- Closes the sensor opening at the front of a bed robot. Three infrared pairs and a red indicator work through it, and nothing behind it should be seen.
- Datum: the robot's vertical axis and the lower edge of its domed shell, radius 80 mm there, front toward −y.
- From that edge the skin starts 2° off the vertical, leaning inward, and curves in on a 16 mm radius up to a height of 13.6 mm.
- The shell has a round-ended rebate 88 mm wide (along x) and 6.2 mm high, centred 7.5 mm above the edge and 1.4 mm deep under the curved skin.
- Inside the rebate is an opening of 66 × 4.4 mm. The sides of both draw in by 0.5° toward +y, from these widths and heights at y = −81 mm.
- At x = ±37 mm and the rebate's mid-height, holes of 2.25 mm run along y through the shell's 2.5 mm wall.
- It must stay in place when the 400 g robot falls 0.5 m, and lie flush with the skin.
- 50,000 a year.

Polycarbonate with a smoke-black dye passes infrared and the red indicator and looks opaque otherwise. It also bears the knock of a fall.

The window is a curved strip 1.4 mm thick that follows the shell's skin, so it lies flush. It has 0.1 mm of play above and below, and 0.5 mm at each end, where shrinkage over 88 mm shows most.

Two 2 mm studs pass through the shell's holes and are melted over inside to heads 3.4 mm wide and 0.6 mm thick. That needs neither glue, which could creep into the optical area, nor screws. Both studs point along y although the strip curves, so the mould opens in that one direction without slides, and the window goes straight in from the front.

The model, in build123d:

```python
"""Front window, as it sits in the shell with its studs melted over. For the mould, staked = False gives it with plain studs."""

import functools
import math
from build123d import *

RADIUS = 80
SEAM = 24  # above the floor
WALL = 2.5
RIM_DRAFT = 2
DOME_ARCS = ((16, 62), (60, 75.5))  # radius, and the slope of the normal at its end; the crown closes on the axis
COVER_ARCS = ((18, 66), (60, 77))  # a cover under the shell, not used for this part
DRAFT = 0.6
WINDOW_L, WINDOW_H, WINDOW_Z = 88, 6.2, 7.5
WINDOW_T = 1.4
WINDOW_PLAY = 0.1
WINDOW_END_PLAY = 0.5
WINDOW_BACK = -56  # the outline is drawn back to this y, behind the strip
STUD_X, STUD_D, STUD_HEAD_D, STUD_HEAD_T = 37, 2, 3.4, 0.6
STRAP_T = 1.5
SIDES = (1, -1)


def polar(radius, angle):
    return Vector(radius * math.cos(math.radians(angle)), radius * math.sin(math.radians(angle)))


@functools.cache
def lens(way, inset=0):
    """The solid dome (way 1), smaller all round by inset. Way -1, a cover under it, isn't used for this part."""
    point, start, arcs = Vector(RADIUS, 0), RIM_DRAFT, []
    for radius, end in (*(DOME_ARCS if way > 0 else COVER_ARCS), (None, 90)):
        if radius is None:
            radius = point.X / polar(1, start).X if way > 0 else (SEAM - STRAP_T - point.Y) / (1 - polar(1, start).Y)
        centre = point - polar(radius, start)
        first = start if arcs else math.degrees(math.asin(-centre.Y / (radius - inset)))
        arcs.append([centre + polar(radius - inset, a) for a in (first, (first + end) / 2, end)])
        point, start = centre + polar(radius, end), end
    arcs = [[(round(p.X, 9), way * p.Y) for p in arc] for arc in arcs]
    pole = arcs[-1][-1]
    with BuildPart() as body:
        with BuildSketch(Plane.XZ):
            with BuildLine():
                for arc in arcs:
                    ThreePointArc(*arc)
                Polyline(pole, *([(0, pole[1])] if way < 0 else []), (0, 0), arcs[0][0])
            make_face()
        revolve()
    return body.part.rotate(Axis.Z, 100)


def prism(length, width, z0, z1, corner=0, draft=DRAFT):
    """A rib, boss or pocket about the z axis: these sizes at z0, narrowing toward z1."""
    with BuildPart() as body:
        with BuildSketch(Plane((0, 0, z0), x_dir=(1, 0, 0), z_dir=(0, 0, z1 - z0))):
            if corner == width / 2:
                Circle(corner) if length == width else SlotOverall(length, width)
            else:
                RectangleRounded(length, width, corner) if corner else Rectangle(length, width)
        extrude(amount=abs(z1 - z0), taper=draft)
    return body.part


def peg(diameter, z0, z1, draft=DRAFT):
    return prism(diameter, diameter, z0, z1, diameter / 2, draft)


def along_y(solid, x, z):
    """Lays a prism so that its z runs along +y."""
    return solid.moved(Pos(x, 0, z) * Rot(-90, 0, 0))


def window_outline(play=0, end_play=0):
    return along_y(prism(WINDOW_L - 2 * end_play, WINDOW_H - 2 * play, -RADIUS - 1, WINDOW_BACK, WINDOW_H / 2 - play, 0.5), 0, WINDOW_Z)


def window_studs(diameter, outer, inner):
    """Both studs' stretch between two depths under the dome's skin."""
    with BuildPart() as studs:
        for s in SIDES:
            add(along_y(peg(diameter, -RADIUS, WINDOW_BACK + 8, 0), s * STUD_X, WINDOW_Z))
        add(lens(1, outer), mode=Mode.INTERSECT)
        add(lens(1, inner), mode=Mode.SUBTRACT)
    return studs.part


staked = True

with BuildPart() as window:
    add(window_outline(WINDOW_PLAY, WINDOW_END_PLAY))
    add(lens(1), mode=Mode.INTERSECT)
    add(lens(1, WINDOW_T), mode=Mode.SUBTRACT)
    if staked:  # studs, melted over inside the dome
        add(window_studs(STUD_D, WINDOW_T / 2, WALL + STUD_HEAD_T / 2))
        add(window_studs(STUD_HEAD_D, WALL, WALL + STUD_HEAD_T))
    else:
        add(window_studs(STUD_D, WINDOW_T / 2, WALL + STUD_HEAD_T * (STUD_HEAD_D / STUD_D) ** 2))

result = window.part
```
